Under the plate table of a pipetting machine, a flat fork slides in a channel that is open below. Design what closes it, so that the fork and its return spring stay in and the fork can bear on it.

Measure from the table's underside, its front edge and its centre line. The table is 125 mm wide and 95 mm deep. The channel is 60.4 mm wide, 6.5 mm deep and runs from front to back. The fork is 60 mm wide and 6 mm thick, and slides 15 mm.

When the fork's prongs lift the table, they take 768 N upward, 15 mm behind the table's back edge. The fork then tips about that edge, and its front presses down on your part's front edge with 768 × 15 / 95 = 121 N.

A cover around the table leaves an opening 86 mm wide and 2.5 mm deep. The area is wiped with 70% ethanol. Make 400 a year.

A flat sheet is enough: 84 x 95 mm, laser-cut from 2 mm stainless 304, then tumbled and passivated. It needs no coating that the sliding fork could wear through, and ethanol does not harm it.

Four M3 screws hold it at x = ±36.5 mm, in the table's solid sides beyond the channel. They stand 20 and 70 mm behind the front edge.

The fork's 121 N bends the front overhang. Across the front screw holes, 121 × 20 / 51.5 = 47 MPa. A 1 mm sheet would see four times that, 188 MPa, close to yield. The front screws take 121 × 70 / 50 = 169 N together, which is little for M3.

The width leaves 1 mm to the cover on each side.

CAD program (build123d, mm):

```python
"""Floor plate.

The table's underside is at z = 64.5, its front edge at y = -103 and its centre line at x = 0; y runs toward the back.
"""

from build123d import *

SIDES = (-1, 1)
CUT = Mode.SUBTRACT
CLEARANCE = {3: 3.4, 4: 4.5, 5: 5.5}
COUNTERBORE = {3: 6.5, 4: 8}
AXIS_Y = -58
TABLE_Z = 64.5
TABLE_Y = (-103, -8)


def four(place, x, y):
    return [place * Pos(a * x, b * y) for a in SIDES for b in SIDES]


FLIP = Rot(180, 0, 0)
FLOOR_SCREWS, APRON_SCREWS = (four(Pos(0, AXIS_Y, TABLE_Z) * FLIP, x, 25) for x in (36.5, 52))


def block(x, y, z, r=0, mode=Mode.ADD, taper=0):
    """A block between limits (one number: to both sides), its upright edges rounded."""
    (x0, x1), (y0, y1), (z0, z1) = (sorted(v) if isinstance(v, tuple) else (-v, v) for v in (x, y, z))
    with BuildSketch(Plane.XY.offset(z0)) as plan:
        with Locations(((x0 + x1) / 2, (y0 + y1) / 2)):
            RectangleRounded(x1 - x0, y1 - y0, r) if r else Rectangle(x1 - x0, y1 - y0)
    extrude(plan.sketch, z1 - z0, taper=taper, mode=mode)


def rod(d, low, high, places=(Pos(),), mode=Mode.ADD):
    with Locations(*[p * Pos(0, 0, (low + high) / 2) for p in places]):
        Cylinder(d / 2, high - low, mode=mode)


def drill(places, d, low, high):
    rod(d, low, high, places, CUT)


def clear(places, d, grip, through=0):
    """Clearance holes, counterbored from the grip to the outer face."""
    drill(places, CLEARANCE[d], 0, grip)
    if through:
        drill(places, COUNTERBORE[d], grip, through)


with BuildPart() as plate:
    block(42, TABLE_Y, (TABLE_Z - 2, TABLE_Z), 2)
    clear(FLOOR_SCREWS, 3, 2)

result = plate.part
```
